Below its screen, a laboratory robot has a depth camera on the front of a column, and this cover protects it. The column is 48 mm deep at its middle, can be drilled through, and its front is curved sideways to a 640 mm radius. From the middle of the cover's place on that face, the camera's front is 16 mm up and 22 mm out; the camera is 80 × 18 × 12 mm, looks 35 degrees down, and sees 58 × 46 degrees through a dark window of 88 × 20 × 1.5 mm that belongs behind the cover's opening. The screen housing starts 40 mm above the datum. The column ends 21 mm above the datum; from there a plastic neck cover carries its curve on, leaning back 1 degree. In the middle the neck cover's front ends at 34.5 mm, and its top slopes up and back from there, 25 degrees from upright. People wipe the cover with disinfectant and may brush against it. Yearly need: 800.

A tapered shell with a curved rim and a leaning face suits moulding, so it is ABS with 2.5 mm walls. The rim is cut to the column's 640 mm radius and closes on it to within 0.5 mm. Its top edge lies above the column, and in the middle 2.3 mm above the front edge of the neck cover too. There a groove about 73 mm long and up to 1.3 mm wide stays open, where disinfectant can get in; a bead of neutral silicone must fill it before the screen housing is fitted.

At its root the pod is about 145 × 75 mm. That covers the 80 mm camera with room for its lead, and stays about 3 mm below the screen housing.

The camera's line of sight meets the front 11 to 12 mm above the middle, so the opening lies there: a slot of 78 × 14 mm, smaller all round than the window, which is glued behind it. The face round the slot leans 13 degrees forward at its top. This turns the window part of the way toward the view and makes room for the camera's upper edge. Below, the face comes forward again as a chin.

Two bosses, 46 mm to each side and 16 mm below the middle, clear the camera. They take long tapping screws through the column from behind, so the front has no screw heads to clean.

CAD program (build123d, mm):

```python
"""Camera pod. Its origin is the middle of its place on the column's face; y points up, z out of the column."""

import math
from build123d import *

WALL, DRAFT = 2.5, 1.5
CROWN_R = 640
COLUMN_PAD = 5
POD_ROOT = (146, 76, -1)
POD_FACE = (112, 64, 3)
POD_R = 10
POD_EDGE = 5
POD_DEPTH, POD_VALLEY, POD_VALLEY_R = 38, (-6, 25), 14
POD_TILT, POD_CHIN, POD_RIM_Z = 13, 20, -3.7
POD_SLOT_Y, POD_SLOT_L, POD_SLOT_H = 11, 78, 14
POD_SCREW, POD_PILOT = (46, -16), 3.3  # for 4.2 tapping screws
UP, DOWN = (Align.CENTER, Align.CENTER, Align.MIN), (Align.CENTER, Align.CENTER, Align.MAX)


def tan(degrees):
    return math.tan(math.radians(degrees))


def cos(degrees):
    return math.cos(math.radians(degrees))


def rounded(width, length, radius, x=0, y=0, z=0):
    with BuildSketch(Plane.XY.offset(z)) as sketch:
        with Locations((x, y)):
            RectangleRounded(width, length, radius)
    return sketch.sketch


def slots(places, length, width, plane=Plane.XY, rotation=0):
    with BuildSketch(plane) as sketch:
        with Locations(*places):
            SlotOverall(length, width, rotation=rotation)
    return sketch.sketch


def polygon(points, plane=Plane.XY, radii=None):
    """A closed outline; radii rounds the corners that it names by number."""
    with BuildSketch(plane) as sketch:
        Polygon(*points, align=None)
        for k, radius in (radii or {}).items():
            fillet(sketch.vertices().sort_by_distance((*points[k], 0))[0], radius)
    return sketch.sketch


def cones(places, d, height, draft=DRAFT, mode=Mode.ADD):
    """Drafted bosses or cores: d across at each place, narrowing over the height, up or down."""
    tip = d / 2 - abs(height) * tan(draft)
    with Locations(*places):
        Cone(*((d / 2, tip) if height > 0 else (tip, d / 2)), abs(height), align=UP if height > 0 else DOWN, mode=mode)


def pod_body(inset):
    """A tapered block, whose face leans down over the camera and comes forward again in a chin."""
    y, z, reach = POD_VALLEY[0], POD_VALLEY[1] - inset / cos(POD_TILT), POD_ROOT[1] / 2 + 10
    face = [(y - reach, z + reach * tan(POD_CHIN)), (y, z), (y + reach, z + reach * tan(POD_TILT)), (y + reach, 2 * POD_DEPTH), (y - reach, 2 * POD_DEPTH)]
    with BuildPart() as part:
        loft([rounded(w - 2.2 * inset, h - 2 * inset, POD_R - inset, y=middle, z=height) for (w, h, middle), height in ((POD_ROOT, -COLUMN_PAD), (POD_FACE, POD_DEPTH))], ruled=True)
        extrude(polygon(face, Plane.YZ, {1: POD_VALLEY_R + inset}), POD_ROOT[0], both=True, mode=Mode.SUBTRACT)
        front = part.faces().filter_by(lambda f: f.normal_at().Z > cos(POD_CHIN + 1))
        fillet([e for e in front.edges() if sum(e in f.edges() for f in front) == 1], POD_EDGE - inset)
    return part.part


def crown():
    """The column's outer face, as the pod meets it."""
    with BuildPart() as part:
        with Locations(Location((0, 0, -CROWN_R), (90, 0, 0))):
            Cylinder(CROWN_R, 4 * POD_ROOT[1])
    return part.part


places = [(way * POD_SCREW[0], POD_SCREW[1], POD_RIM_Z) for way in (-1, 1)]
with BuildPart() as bosses:
    with Locations(*places):
        Cone(4.2, 4.6, POD_DEPTH, align=UP)
    cones(places, POD_PILOT, POD_VALLEY[1] - POD_RIM_Z, draft=0.5, mode=Mode.SUBTRACT)
    add(pod_body(WALL / 2), mode=Mode.INTERSECT)
with BuildPart() as part:
    add(pod_body(0))
    add(pod_body(WALL), mode=Mode.SUBTRACT)
    add(bosses.part)
    add(crown(), mode=Mode.SUBTRACT)
    split(bisect_by=Plane.XY.offset(POD_RIM_Z))
    extrude(slots([(0, POD_SLOT_Y)], POD_SLOT_L, POD_SLOT_H), POD_DEPTH, mode=Mode.SUBTRACT)

result = part.part
```
